Each finger of a soft gripper hangs from a bracket under a plate. Datum: the bracket's top inner edge; x outward, z up, y across from the middle.

- Top: a flat plate. Two M4 screws at x = 11, y = ±5 mm reach z = -5.8 mm into a steel nut 20 mm long, 8 wide and 4 thick, with a 5.1 mm neck. The nut's shoulders bear at z = -2 mm. The bracket must slide 3 mm each way along y.
- A finger housing, 27.5 mm wide, closes against a flat at x = 4.5 mm, from z = -44 to -10.2 mm. Two M3 screws hold it at z = -13.9, y = ±7.5 mm.
- Its ears, from y = ±11.1 mm outward and up to z = -36.7 mm, hook on 2 mm pins at x = 2.6, z = -41.2 mm.
- Brackets can be ganged side by side: an M4 bolt at x = 3.5, z = -4.7 mm, and 3 mm pins at x = 2.25, z = -28.2 mm.
- Load: 50 N along x at z = -44 mm. 4,000 a year.

The nut must slide along y and the housing needs a flat lid, so one constant section does both. At 4,000 a year an extrusion gives the T-slot without milling it. The bars are 6063, which extrudes cleanly, sawn to 30 mm and anodised.

The T-slot has a 5.4 mm mouth, 8.4 mm inside width and 2 mm lips. With a 20 mm nut in a 30 mm bracket, the nut stays fully covered through the 3 mm of setting.

The leg is 4.5 mm thick. Its weakest section is at the M3 holes, where 50 N at 30 mm bends 24 mm of net width: 1,505 / 81 = 19 MPa, low for this alloy.

Below z = -36.2 mm the leg narrows to a 21.6 mm tongue, which leaves 0.3 mm to each ear. Pin holes 4.5 mm deep in the tongue's sides take the 2 mm hooks. Cross holes at both ends take the ganging bolt and pins.

The part in CadQuery (millimetres):

```python
"""Bracket."""

import math
import cadquery as cq

BRACKET_W, BRACKET_H, LEG_T, LEG_H, LEG_R = 30, 44, 4.5, 36.2, 1.5
HEAD_L, HEAD_H, HEAD_BEVEL, PROFILE_R = 17, 9.5, 4.2, 0.6
TONGUE_W = 21.6
T_X, T_MOUTH, T_LIP, T_W, T_SIDE, T_POINT, T_FLOOR_R = 11, 5.4, 2, 8.4, 4.6, 8.3, 2
GANG_AT, GANG_D, GANG_SEAT_D, GANG_SEAT_DEEP = (3.5, -4.7), 4.2, 5, 3  # for the M4 bolt that gangs modules
DOWEL_Z, DOWEL_D, DOWEL_DEEP = -28.2, 3, 5  # for the pins between ganged modules
TAB_SCREW_Z, TAB_SCREW_PITCH = -13.9, 15
HOOK_X = 2.6
HOOK_Z = -41.2
HOOK_D = 2
HOOK_L = 6
HOOK_OUT = 1.5
HOOK_HOLE_DEEP = HOOK_L - HOOK_OUT


def corner_arcs(corners):
    """For each corner (x, y, radius) of a closed outline: where its arc starts, its middle and its end."""
    arcs = []
    for k, (x, y, radius) in enumerate(corners):
        at = cq.Vector(x, y)
        back, on = ((cq.Vector(*c[:2]) - at).normalized() for c in (corners[k - 1], corners[(k + 1) % len(corners)]))
        half = math.acos(back.dot(on)) / 2
        run = radius / math.tan(half)
        arcs.append((at + back * run, at + (back + on).normalized() * (radius * (1 / math.sin(half) - 1)), at + on * run))
    return arcs


def rounded_outline(corners):
    """A closed outline on XZ from corners (x, z, radius)."""
    arcs = corner_arcs(corners)
    outline = cq.Workplane("XZ").moveTo(arcs[-1][2].x, arcs[-1][2].y)
    for start, middle, end in arcs:
        outline = outline.lineTo(start.x, start.y).threePointArc((middle.x, middle.y), (end.x, end.y))
    return outline.close()


def bracket_corners():
    """The extruded section: x, z, corner radius."""
    mouth, side, r = T_MOUTH / 2, T_W / 2, PROFILE_R
    return [(0, 0, r), (0, -BRACKET_H, r), (LEG_T, -BRACKET_H, r), (LEG_T, -HEAD_H, r), (HEAD_L - HEAD_BEVEL, -HEAD_H, 2 * r),
            (HEAD_L, HEAD_BEVEL - HEAD_H, 2 * r), (HEAD_L, 0, 2 * r), (T_X + mouth, 0, r), (T_X + mouth, -T_LIP, r / 2), (T_X + side, -T_LIP, r / 2),
            (T_X + side, -T_SIDE, r), (T_X, -T_POINT, T_FLOOR_R), (T_X - side, -T_SIDE, r), (T_X - side, -T_LIP, r / 2),
            (T_X - mouth, -T_LIP, r / 2), (T_X - mouth, 0, r)]


bracket = rounded_outline(bracket_corners()).extrude(BRACKET_W / 2, both=True)
bracket = bracket.cut(cq.Workplane("XZ").moveTo(*GANG_AT).circle(GANG_D / 2).extrude(BRACKET_W, both=True))

for side in (1, -1):
    end = cq.Workplane("XZ", origin=(0, side * BRACKET_W / 2, 0))
    shoulder = cq.Workplane("XZ", origin=(0, side * TONGUE_W / 2, 0))
    notch = (
        shoulder.moveTo(-1, -LEG_H)
        .lineTo(-1, -BRACKET_H - 1)
        .lineTo(LEG_T + 1, -BRACKET_H - 1)
        .lineTo(LEG_T + 1, 2 * LEG_R - LEG_H)
        .lineTo(LEG_T, 2 * LEG_R - LEG_H)
        .lineTo(LEG_T, LEG_R - LEG_H)
        .threePointArc(
            (LEG_T - LEG_R + LEG_R * math.sqrt(0.5), LEG_R - LEG_H - LEG_R * math.sqrt(0.5)),
            (LEG_T - LEG_R, -LEG_H),
        )
        .close()
        .extrude(-side * BRACKET_W)
    )
    bracket = (
        bracket.cut(notch)
        .cut(end.moveTo(*GANG_AT).circle(GANG_SEAT_D / 2).extrude(side * GANG_SEAT_DEEP))
        .cut(end.moveTo(LEG_T / 2, DOWEL_Z).circle(DOWEL_D / 2).extrude(side * DOWEL_DEEP))
        .cut(shoulder.moveTo(HOOK_X, HOOK_Z).circle(HOOK_D / 2).extrude(side * HOOK_HOLE_DEEP))  # H11 for a DIN 1474 grooved pin
    )

tab_screws = (
    cq.Workplane("YZ")
    .pushPoints([(side * TAB_SCREW_PITCH / 2, TAB_SCREW_Z) for side in (1, -1)])
    .circle(3 / 2)  # M3
    .extrude(LEG_T)
)

result = bracket.cut(tab_screws)
```
